- Holds a microplate while it is turned upside down. Datum: nest centre on its floor; y to the rear.
- Plate: 127.76 x 85.48 mm, with a flange 2.41 mm high; laid in from above.
- A lever pushes its rear left corner with 11 N, forward and right. Pivot screw, M3: (-10, 52). Its spring acts along y at x -46, 3.1 mm above the floor, and needs an adjustable stop from y 60 back.
- The lever's roller, 10 mm across, dips below the floor at x 22 to 31, y 62 to 75.
- Shaft: a flat tongue under the part, its face on the turning axis, 6 mm below the floor. M4 screws at (0, 47), (0, 57); 4 mm dowels at (0, 38), (0, 66).
- A 3 mm pin stops the turn: it points rearward at x -17, 3 mm below the floor.
- Rear edge at y 71 at most.
- Load: a 100 N hand in the nest. 150 a year.

Upside down, the plate must stay in even if nothing is powered. The nest is 128.4 x 86.2 mm between eight posts, 6 mm high with 1.5 mm lead-ins. The front and right posts are undercut by 14°, so the lever drives the plate's flange 0.5 mm under them.

The part is milled from 6061. All posts are cut in one set-up, so they stay true to each other. The base is 156 x 121 x 6 mm, which leaves room for 6 mm of M4 thread for the shaft's screws. A 104 x 62 mm window takes out about 100 g that would otherwise be swung round.

A block at the rear has an M6 thread for a set screw that adjusts the spring. A notch in the rear edge clears the roller. The stop pin sits in a 10 mm deep hole in the rear edge, with about 1.5 mm of metal above and below it.

The model, in build123d:

```python
"""Destination gripper."""

import math
from build123d import *

DOWEL_PRESS = 3.98
NEST = (128.4, 86.2)
POST_H = 6
POST_T = 5
LEAD_IN = 1.5
DOVETAIL = math.tan(math.radians(14))
GRIPPER_T = 6
ARM_T = 5
ARM_Z = 0.6
LEVER_PIVOT = (-10, 52)
SEAT_X = -46
TAIL_X = 26
SEAT_L = 11
SPRING_Z = ARM_Z + ARM_T / 2
GRIPPER_BACK = 71
TONGUE_SCREWS = (47, 57)
TONGUE_DOWELS = (38, 66)
STOP_PIN_HOLE = 3.03
STOP_PIN = (17, 3)
UP = (0, 0, 1)
FORE = (0, -1, 0)
AFT = (0, 1, 0)
CUT = Mode.SUBTRACT


def four(a, b):
    return [(i * a, j * b) for i in (-1, 1) for j in (-1, 1)]


def seats(out, points):
    """Places on a face, with z pointing out of it."""
    return [Plane(p, z_dir=out).location for p in points]


def level(z, points, out=UP):
    return seats(out, [(x, y, z) for x, y in points])


def upright(y, points, out=FORE):
    return seats(out, [(x, y, z) for x, z in points])


def block(x, y, z, mode=Mode.ADD):
    with Locations((min(x), min(y), min(z))):
        Box(*(abs(b - a) for a, b in (x, y, z)), align=Align.MIN, mode=mode)


def drill(spots, d, depth):
    with Locations(*spots):
        Cylinder(d / 2, depth, align=(Align.CENTER, Align.CENTER, Align.MAX), mode=CUT)


def slab(size, radius, z, at=(0, 0), plane=Plane.XY, mode=Mode.ADD):
    """A rounded rectangle between two heights over a plane."""
    with BuildSketch(plane.offset(z[0])) as outline:
        with Locations(at):
            RectangleRounded(*size, radius)
    extrude(outline.sketch, z[1] - z[0], mode=mode)


def nest_posts():
    """Eight posts with lead-ins round an SBS nest; corners and long sides stay open."""
    x, y = NEST[0] / 2, NEST[1] / 2
    for i, j in four(1, 1):
        block((i * x, i * (x + POST_T)), (j * 23, j * 33), (0, POST_H))
        block((i * 47, i * 58), (j * y, j * (y + POST_T)), (0, POST_H))
    with BuildSketch(Plane.XY.offset(POST_H - LEAD_IN)) as low:
        Rectangle(*NEST)
    with BuildSketch(Plane.XY.offset(POST_H)) as high:
        Rectangle(NEST[0] + 2 * LEAD_IN, NEST[1] + 2 * LEAD_IN)
    loft([low.sketch, high.sketch], mode=CUT)


seat, under = GRIPPER_BACK - SEAT_L, (POST_H - LEAD_IN) * DOVETAIL
with BuildPart() as p:
    slab((156, GRIPPER_BACK + 50), 4, (-GRIPPER_T, 0), (0, GRIPPER_BACK / 2 - 25))
    nest_posts()
    with BuildSketch() as foot, Locations((under / 2, -under / 2)):  # the front and right posts hang over the plate's flange
        Rectangle(NEST[0] + under, NEST[1] + under)
    with BuildSketch(Plane.XY.offset(POST_H - LEAD_IN)) as neck:
        Rectangle(*NEST)
    loft([foot.sketch, neck.sketch], mode=CUT)
    block((SEAT_X - 6, SEAT_X + 6), (seat, GRIPPER_BACK), (0, 8))
    slab((104, 62), 9, (-GRIPPER_T, 0), mode=CUT)
    slab((12, 20), 3.2, (-GRIPPER_T, 0), (TAIL_X, GRIPPER_BACK), mode=CUT)
    drill(upright(seat, [(SEAT_X, SPRING_Z)]), 6, SEAT_L)
    drill(level(0, [LEVER_PIVOT]), 3, GRIPPER_T)
    drill(level(0, [(0, y) for y in TONGUE_SCREWS]), 4, GRIPPER_T)
    drill(level(0, [(0, y) for y in TONGUE_DOWELS]), DOWEL_PRESS, GRIPPER_T)
    pin = upright(GRIPPER_BACK, [(-STOP_PIN[0], STOP_PIN[1] - GRIPPER_T)], AFT)
    drill(pin, STOP_PIN_HOLE, 10)
    with Locations(pin[0] * Pos(0, 0, -10.55)):
        Cone(0, STOP_PIN_HOLE / 2, 1.1, mode=CUT)

result = p.part
```
